Room light gets into our instrument round the eject button and the status lamp, and the lamp shines back into the cabinet. Please close that path.

The circuit board stands 4.5 mm behind the front wall. Measured from the button's axis, the wall has an 8 mm hole for the 6.6 mm button and a 4.4 mm hole for the lamp, 16 mm above. On the board the button's switch is 6 mm square, and the lamp is 3 mm in diameter with a 3.8 mm collar. Screw heads 5.7 mm wide stand 11 mm to either side of the button. The button moves 0.25 mm and must not drag. The board and wall can both shift slightly. 400 a year.

Board and wall vary a little, so the filler has to give. A block of soft foam, 6 mm thick, is squeezed to the 4.5 mm gap, which is 25%: enough to stay in contact as the parts shift.

It is cut by laser from adhesive-backed sheet, which needs no tool for 400 a year, and sticks to the board before that is fitted.

The outline is 14 x 28 mm with 2 mm corners. At 14 mm wide it clears the screw heads by about 1 mm each side. The button's hole is 9 mm: the square switch measures 8.5 mm across its corners, and the 6.6 mm button keeps 1.2 mm all round, so it doesn't drag. The lamp's hole is 4.4 mm, close round its collar. Between the two holes 9 mm of foam keeps the lamp's light away from the button.

CAD program (build123d, mm):

```python
"""Key gasket. Keeps out the light that passes the button and the lamp; squeezed to 4.5."""

from build123d import *

UP = (0, 0, 1)
BACK = (0, 1, 0)
RIGHT = (1, 0, 0)
BUTTON_Z = 159
LED_Z = 175
LED_HOLE = 4.4


def at(x, y, z, up=UP):
    """A place whose z axis points along up."""
    return Location(Plane((x, y, z), x_dir=BACK if up[0] else RIGHT, z_dir=up))


def bore(d, depth, places, sink=0):
    """Holes that run down from each place, countersunk to sink."""
    with Locations(*places):
        Cylinder(d / 2, depth, align=(Align.CENTER, Align.CENTER, Align.MAX), mode=Mode.SUBTRACT)
        if sink:
            Cone(d / 2, sink / 2, (sink - d) / 2, align=(Align.CENTER, Align.CENTER, Align.MAX), mode=Mode.SUBTRACT)


with BuildPart() as gasket:
    with BuildSketch():
        with Locations((0, 7)):
            RectangleRounded(14, 28, 2)
    extrude(amount=6)
    bore(9, 6, [at(0, 0, 6)])
    bore(LED_HOLE, 6, [at(0, LED_Z - BUTTON_Z, 6)])

result = gasket.part
```
